Design the part that presses a small heat sink onto a plug-in module through the open roof of its housing. From the middle of the housing's underside, the housing is 19.15 mm wide and 9.3 mm high. On each side a lanced catch, 2.6 mm wide, hangs from z 6.2, 1.6 mm down and outward at 20 degrees. The sink's base is 18.6 mm wide with its top at z 11.1, and a 7 mm wide slot crosses its fins there. The fins rise to z 22.8.

Every module that is plugged in lifts the sink by 0.35 to 0.65 mm, and the pressure must return each time. The next housing is 6.95 mm away. It should go on by a push from above, without tools. Needed: 20,000 a year.

A part that must flex at each plugging and snap on by hand is a spring strip: 301 stainless, 0.25 mm thick and 6 mm wide, to pass the 7 mm slot. It is blanked, formed on a multi-slide and tumbled.

The bow sinks at 8 degrees from both ends to the middle, so it touches the sink on its centre line and presses it down evenly. Its rounded ends stand about 0.9 mm higher, which gives it room to flex when a module lifts the sink by up to 0.65 mm. It is formed deeper than it sits, so it presses from the start. Bends have 1 mm inside radius, four thicknesses.

Each leg lies against the housing and has a window of 3.2 x 2.2 mm. Its sill tucks in behind the slanting catch. The bow pulls the legs up, and the slant then draws them against the housing, so they do not spring off.

The shoulders of a plain bow lie 10 mm below the tops of the fins, in a slot 7 mm wide, where no fingertip reaches them. So each leg runs on upward in line with the slot to z 25, turns over with the same 1 mm inside radius and comes back down through the slot to the bow. The two loops stand about 2 mm above the fins, as wide as the strip, and a fingertip on each pushes close to the line of its leg, so that the window meets its catch squarely.

CAD program (CadQuery, mm):

```python
"""Clip, drawn as it sits; it is formed with a deeper bow. The bow presses the sink down; the sills of its windows hook behind the housing's catches. Fingertips push it on by its two loops."""

import math
import cadquery as cq

CAGE_W = 18.65
CAGE_H = 8.8
CAGE_T = 0.25
CAGE_SIDE, CAGE_TOP = CAGE_W / 2 + CAGE_T, CAGE_H + 2 * CAGE_T
RIDER_BASE = 1.8
CLIP_W, CLIP_T, CLIP_R, CLIP_BOW, CATCH, CATCH_Z = 6, 0.25, 1, 8, (2.6, 1.6, 20), 6.2
LOOP_W, LOOP_TOP = 2.5, 25  # width between the sheet's middle lines; top, 2.2 above the fins

leg, bow = CAGE_SIDE + CLIP_T / 2, CAGE_TOP + RIDER_BASE + CLIP_T / 2 - 0.01
slope, rise = math.radians(CLIP_BOW), math.radians(CATCH[2])
sill = CATCH_Z - (CLIP_T + CAGE_T / 2 + CAGE_T / 2 / math.cos(rise)) / math.tan(rise)


def folded(d):
    """Block under the folded sheet, its outline a distance d outside the sheet's middle line."""
    side, back, top = leg + d, leg - LOOP_W - d, LOOP_TOP - CLIP_T / 2 + d
    dip = bow + d / math.cos(slope)
    knee, foot = dip + back * math.tan(slope), sill - 1.5
    return (
        cq.Workplane("XZ")
        .polyline([(-side, foot), (-side, top), (-back, top), (-back, knee), (0, dip),
                   (back, knee), (back, top), (side, top), (side, foot)])
        .close()
        .extrude(CLIP_W / 2, both=True)
        .edges("|Y").edges(">>Z[1] or >>Z[2]").fillet(CLIP_R + CLIP_T / 2 - d)
        .edges("|Y").edges(">Z").fillet(CLIP_R + CLIP_T / 2 + d)
    )


window = (
    cq.Workplane("XY", origin=(0, 0, sill))
    .box(2 * CAGE_W, CATCH[0] + 0.6, CATCH[1] + 0.6, centered=(True, True, False))
    .edges("|X").fillet(0.2)
)
clip = folded(CLIP_T / 2).cut(folded(-CLIP_T / 2)).cut(window)

result = clip
```
